Inside the hollow links of our robot arm the cable bundle has to be held at three places, so that its bends stay put while the joints turn. I need one holder that suits all three.

Each place offers a machined pad with room for a foot 28 mm wide and 19 mm deep. It has two M4 threads, 12 mm apart, and the screw heads are 7 mm across. The bundle is up to about 12 mm thick. It runs parallel to the line of the two threads, with its centre about 12 mm above the pad and, depending on the place, 5 to 15 mm to one side of that line. An ordinary cable tie must hold it there without sliding off. At the place where its centre is only 5 mm from the line, the bundle is just 5 mm or so thick, and the cover leaves about 16 mm of height above the pad. At the other two the covers leave at least 29 mm. The load is only the tug of the twisting bundle. The space is sealed, but may see condensation. That makes 1,200 a year.

A tie needs a bar to go round, at the height of the bundle. A small angle gives that from one flat blank: 1.5 mm DC01 sheet, laser cut, bent once and zinc plated against condensation.

The foot is 22 × 13 mm with two 4.5 mm holes, 8.5 mm behind the upright's outer face. A 7 mm screw head then ends 2 mm short of the inside bend, so it sits flat.

The upright is 14.5 mm high. A slot 14 × 4 mm leaves a bar 4 mm deep along its top edge, centred 12.5 mm above the pad. The tie passes through the slot, over the bar and round the bundle, and the 4 mm uprights at both ends stop it sliding off. The slot starts 6.5 mm up, clear of the bend, so bending doesn't distort it.

The part in FreeCAD (millimetres):

```python
"""Cable bracket."""

import math
import FreeCAD as App
import Part
from FreeCAD import Vector

CLEARANCE = {3: 3.4, 4: 4.5, 5: 5.5, 6: 6.6, 10: 11}
t, width, foot, bar = 1.5, 22, 13, 4
holes = [(-6, -8.5), (6, -8.5)]
low = 14.5


def through(z, spots, m, depth):
    return [Part.makeCylinder(CLEARANCE[m] / 2, depth, Vector(x, y, z - depth)) for x, y in spots]


def bent_strip(width, foot, height):
    """A strip with one square bend."""
    x = -width / 2

    def bend(r):
        k = r * math.sqrt(0.5)
        return Part.Arc(
            Vector(x, -2 * t, 2 * t - r),
            Vector(x, -2 * t + k, 2 * t - k),
            Vector(x, -2 * t + r, 2 * t),
        ).toShape()

    outer, inner = bend(2 * t), bend(t)
    bottom = Part.makePolygon([Vector(x, -2 * t, t), Vector(x, -foot, t), Vector(x, -foot, 0), Vector(x, -2 * t, 0)])
    top = Part.makePolygon([Vector(x, 0, 2 * t), Vector(x, 0, height), Vector(x, -t, height), Vector(x, -t, 2 * t)])
    profile = Part.Wire(bottom.Edges + [outer] + top.Edges + [inner])
    return Part.Face(profile).extrude(Vector(width, 0, 0))


def tie_slot(x, height):
    length = width - 2 * bar
    return Part.makeBox(length, 4 * t, bar, Vector(x - length / 2, -2 * t, height - 2 * bar))


height = low
tie = low

bracket = bent_strip(width, foot, height)
bracket = bracket.cut(tie_slot(0, tie))
for hole in through(t, holes, 4, t):
    bracket = bracket.cut(hole)

result = bracket.removeSplitter()
Part.show(result)
```
